- Guides and stops the top of a swinging fuse holder, and backs up the spring of the upper contact.
- Datum: an M8 bolt on the end face of a steel post 30 mm wide. "Out" is away from the insulator. The post ends 12 mm out.
- A coil spring, 18 mm outside and 12.4 mm inside, stands 44 mm out and pushes the part off the post's face with 240 N. It must not wander.
- The holder's round cap, 26 mm across, swings in from outside, up to 18 mm off centre. Where it meets this part it has two spanner flats, 22 mm apart, which may face any way. It must end up centred, its near side stopped 79.4 mm out.
- A 200 N shove on the holder's ring, 273 mm from its hinge, arrives here at 340 mm: 160 N.
- A 36 × 2.5 mm copper bar crosses the post's face plane 27 mm out.
- Below, contact prongs 62 mm wide overall reach 100 mm out and rise as the holder closes.
- Outdoors; 20,000 a year.

The spring bends this part about its bolt with 240 × 44 = 10.6 Nm. A flat 2 mm plate has about 26 mm³ at the bolt hole and would see 406 N/mm², far over the 235 at which mild steel yields. So both sides are folded into flanges, 18 mm deep overall. Counting the flanges alone, the stress falls to about 49 N/mm².

The plate widens from 42 mm at the post to 78 mm in front, which keeps the flanges clear of the 62 mm prongs as they rise.

The cap enters a throat 28 mm wide, 1 mm clear on each side, or 3 mm if its flats face the throat's sides. Its mouth flares at 45°, and two horns carry the flare 7 mm further, so a cap 18 mm aside still slides in. The throat's end is the stop, and holds the cap's round side 79.4 mm out. A flat that faces it, 13.9 mm wide, lands on the throat's rounded corners 79.8 mm out; the cap's middle, only 11 mm behind the flat instead of 13, then sits 1.6 mm deeper, and the holder swings 0.3° further.

A pressed boss, 12 mm at its root, centres the spring, and a slot lets the copper bar through. Everything is pierced, embossed and folded in one progressive die, then zinc coated.

The model, in build123d:

```python
"""Hood. The origin is on the bolt's axis, 9 mm behind the post's end face; z points out, and x from the post to the plate."""

from math import radians, tan
from build123d import *

M8_HOLE = 8.5
UPPER_X = 154
FLAT_T = 5
UPPER_BOLT_Z = 118
TRUNNION = Vector(-183, 0, 156)
TOGGLE_L = 54
TOGGLE_RISE = 25
TUBE_RISE = 2.3
PIVOT = Vector(26, 0, -22)
CAP_D = 26
LEAF_T = 1.5
SPRING_Z = 44
BOSS_D = 7
BOSS_H = 2.5
HOOD_T, HOOD_H, HOOD_WS, HOOD_SPAN, HOOD_HORN, HOOD_MOUTH = 2, 18, (42, 78), (-18.5, 102), 7, 40
OVERTRAVEL = 0.35  # degrees past the detent, until the hood stops the cap
BAR_W = 36
BAR_T = 2.5
UPPER_BAR = (28, 60, -8)  # knee, arm, direction of the arm
LOW = (Align.CENTER, Align.CENTER, Align.MIN)
HOOD_X = LEAF_T + BAR_T + FLAT_T
AT_HINGE = Pos(TRUNNION)
AT_TOGGLE = AT_HINGE * Rot(0, -TOGGLE_RISE, 0)
AT_TUBE = AT_TOGGLE * Pos(TOGGLE_L, 0, 0) * Rot(0, TOGGLE_RISE - TUBE_RISE, 0) * Pos(-PIVOT)
AT_UPPER = Pos(UPPER_X + FLAT_T / 2 - HOOD_X, 0, UPPER_BOLT_Z)
LEFT = Rot(0, -90, 0)


def spot(place, *point):
    return (place * Pos(*point)).position


def rounded(*corners):
    """Polygon through corners (x, y, radius)."""
    with BuildSketch() as outline:
        Polygon([c[:2] for c in corners])
        for x, y, radius in corners:
            if radius:
                fillet(outline.vertices().sort_by_distance((x, y, 0))[0], radius)
    return outline.sketch


def mirrored(*corners):
    """The same from its right half."""
    return rounded(*corners, *[(-x, y, radius) for x, y, radius in reversed(corners)])


def spring_boss(t):
    """Outside and inside of an emboss on a sheet whose top is z = 0"""
    with BuildPart() as cone:
        Cone(BOSS_D / 2 + BOSS_H, BOSS_D / 2, BOSS_H, align=LOW)
    return cone.part, Pos(0, 0, -t) * cone.part


(rear, front), top = HOOD_SPAN, HOOD_X + HOOD_T
splay = (HOOD_WS[1] - HOOD_WS[0]) / 2 / (front - rear)
inward = Vector(-1, splay) * 3 * HOOD_T  # the flanges end square
with BuildPart() as hood:
    for inset, mode in ((0, Mode.ADD), (HOOD_T, Mode.SUBTRACT)):
        narrow, wide = (Vector(HOOD_WS[0] / 2 - inset + (z - rear) * splay, z) for z in (rear - inset, front - inward.Y + inset))
        with BuildPart(mode=mode) as block:
            with BuildSketch(Plane.YZ.offset(top - HOOD_H)):
                add(mirrored(*map(tuple, (narrow + inward, narrow, wide, wide + inward))))
            extrude(amount=HOOD_H - inset)
            fillet(block.edges().group_by(Axis.X)[-1].sort_by(SortBy.LENGTH)[-2:], 2 * HOOD_T - inset)
    for end, radius in ((0, HOOD_T), (-1, 10)):
        fillet(hood.edges().group_by(Axis.X)[0].group_by(Axis.Z)[end], radius)
    horn, mouth, gap = HOOD_WS[1] / 2 - 3 * HOOD_T, HOOD_MOUTH / 2, CAP_D / 2 + 1
    with BuildSketch(Plane.YZ.offset(HOOD_X)):
        add(rounded((mouth, front, 0), (horn, front, 0), (horn, front + HOOD_HORN, 3), (mouth + HOOD_HORN, front + HOOD_HORN, 3)))
        mirror(about=Plane.YZ)
    extrude(amount=HOOD_T)
    with BuildSketch(Plane.YZ):
        Circle(M8_HOLE / 2)
        under = spot(AT_HINGE * Rot(0, OVERTRAVEL, 0) * AT_HINGE.inverse() * AT_TUBE, 0, 0, -CAP_D / 2) - AT_UPPER.position
        root = under.Z + (HOOD_X - under.X) * tan(radians(TUBE_RISE - OVERTRAVEL))
        edge = [(gap, root, 10), (gap, front + gap - mouth, 5), (mouth, front, 0)]  # the throat guides and stops the cap
        add(mirrored(*edge))
        with Locations((0, UPPER_BAR[0] - 1)):  # the terminal bar comes out here
            RectangleRounded(BAR_W + 1.5, BAR_T + 2, 1)
    extrude(amount=top, mode=Mode.SUBTRACT)
    boss, dent = spring_boss(HOOD_T)
    with Locations(Pos(HOOD_X, 0, SPRING_Z) * LEFT):
        add(boss)
        add(dent, mode=Mode.SUBTRACT)

result = hood.part
```
